- Spacer that ties a castor plate to the floor plate of a small indoor robot and fixes their position to each other.
- Floor plate's top to castor plate's underside: 30 mm, parallel.
- Datum: the block's centre, on a fore-and-aft line. Both plates have holes for M5 screws at ±22 mm and 5.2 mm holes for 5 x 40 spring pins at ±9 mm. The castor plate's M5 holes are threaded. Pins should stand out 5 mm at both ends.
- The nearest castor turns about an axis 66 mm to the side and sweeps 49 mm radius.
- A bracket begins 36 mm from the centre along the line.
- Worst load, one castor pushing its plate up with 300 N while its wheel trails 23 mm outward, on two blocks 48 mm apart: 860 N of pull at the near block, 560 N of pressure on the far one.
- 8,000 a year.

This is a plain spacer, so it should be a piece of bar with holes. I saw it from 6061-T6 flat bar, drill it in a jig and tumble off the burrs.

It is 20 x 60 x 30 mm. The width leaves 7 mm to the sweeping castor and the length 6 mm to the bracket. Around the outer holes there is still 5 mm of metal toward the ends.

Two 5.5 mm holes let the M5 screws pass right through from the floor plate into the castor plate's threads, so the block needs no thread of its own. The two 5 mm holes grip the spring pins, which stand out 5 mm above and below and locate both plates.

Strength is no issue. 560 N on about 1,110 mm² of net section is 0.5 MPa, and the pull of 860 N is shared by two M5 screws.

The part in CadQuery (millimetres):

```python
"""Castor block. The origin is the centre of its underside; y runs fore and aft, and z points up."""

import cadquery as cq

CLEAR = {2.9: 3.2, 3: 3.4, 3.5: 4.0, 4: 4.5, 4.2: 4.8, 5: 5.5, 6: 6.6}  # clearance holes
CASTOR_H = 70
BLOCK_W = 20
BLOCK_L = 60
BLOCK_HOLES = 44
BLOCK_PINS = 18
FLOOR_Z = 40
SPRING_PIN_D = 5

block = cq.Workplane("XY").box(BLOCK_W, BLOCK_L, CASTOR_H - FLOOR_Z, centered=(True, True, False))
for pitch, size in ((BLOCK_HOLES, CLEAR[5]), (BLOCK_PINS, SPRING_PIN_D)):
    block = (
        block.faces(">Z")
        .workplane(origin=(0, 0, 0))
        .pushPoints([(0, -pitch / 2), (0, pitch / 2)])
        .hole(size)
    )

result = block
```
